- Two of these, meshing with each other at 1:1, carry the crank's motion down to the worm shaft of a dividing head.
- Both shafts: 20 mm, with a 6 mm parallel key and a 16 mm seat between shoulder and circlip.
- Centre distance: 54 mm when new. It closes by up to 0.7 mm as worm wear is taken up, and the pair must still turn freely.
- To free the spindle, the worm shaft swings out to 59.9 mm from the crank axis. No drive is needed there.
- The surrounding cover has a 90 mm inside radius about the crank axis.
- Torque: 5.2 Nm, turned by hand in both directions.
- Lubrication: the gears dip in mineral oil.
- Only standard gear cutters are available.
- 800 a year, two per head.

A ratio of 1:1 at 54 mm gives 27 teeth of module 2, which an ordinary hob cuts. The blank is turned from C45 and the keyway broached.

The closing centre distance decides the tooth form. Standard teeth have 0.5 mm between tip and root, so they would bottom before the shafts had closed by 0.7 mm. These are cut deeper, with a profile shift of -0.15. The tip diameter becomes 57.4 mm and the root 48.4 mm, which gives 1.1 mm of clearance when new and 0.4 mm at the closest setting. The thinner teeth also keep a little play there.

With the worm shaft swung out, the tips reach 59.9 + 28.7 = 88.6 mm from the crank axis, 1.4 mm inside the cover. The teeth then stand 2.5 mm apart.

Tooth force is 5.2 / 0.027 = 193 N. Over 16 mm of width that is only 12 N per millimetre, so the teeth need no hardening for strength.

CAD program (CadQuery, mm):

```python
"""Spur gear."""

from math import acos, cos, degrees, pi, radians, sin, tan
import cadquery as cq

KEYS = {6: (6, 3.5, 2.8)}  # DIN 6885, by width: height, depth in shaft, depth in hub

module, teeth, width = 2, 27, 16
backlash = 0.1
shift = -0.15
shaft, key_width = 20, 6
edge = 0.5

pitch_d = module * teeth
tip_d = pitch_d + 2 * module * (1 + shift)


def polar(r, angle):
    return r * cos(radians(angle)), r * sin(radians(angle))


def toothed():
    """The toothed rim, with a tooth on +x halfway across."""
    r, pressure = pitch_d / 2, radians(20)
    base, root, tip = r * cos(pressure), r - (1.25 - shift) * module, tip_d / 2
    middle = r - 0.2 * module

    def half(radius):
        roll = acos(min(base / radius, 1))
        return degrees(pi / 2 / teeth + (shift * module * tan(pressure) - backlash / 2) / r + tan(pressure) - pressure - tan(roll) + roll)

    pitch = 360 / teeth
    rim = cq.Workplane("XY", origin=(0, 0, -width / 2)).moveTo(*polar(root, -half(root)))
    for k in range(teeth):
        centre = pitch * k
        rim = (
            rim.lineTo(*polar(base, centre - half(base)))
            .threePointArc(polar(middle, centre - half(middle)), polar(tip, centre - half(tip)))
            .threePointArc(polar(tip, centre), polar(tip, centre + half(tip)))
            .threePointArc(polar(middle, centre + half(middle)), polar(base, centre + half(base)))
            .lineTo(*polar(root, centre + half(root)))
            .threePointArc(polar(root, centre + pitch / 2), polar(root, centre + pitch - half(root)))
        )
    return rim.close().extrude(width)


gear_bore = (
    cq.Workplane("XZ")
    .polyline([
        (0, -width / 2),
        (shaft / 2 + edge, -width / 2),
        (shaft / 2, -width / 2 + edge),
        (shaft / 2, width / 2 - edge),
        (shaft / 2 + edge, width / 2),
        (0, width / 2),
    ])
    .close()
    .revolve(360, (0, 0, 0), (0, 1, 0))
)

keyway = cq.Workplane("XY").box(shaft / 2 + KEYS[key_width][2], key_width, 2 * width, centered=(False, True, True))

result = toothed().cut(gear_bore).cut(keyway)
```
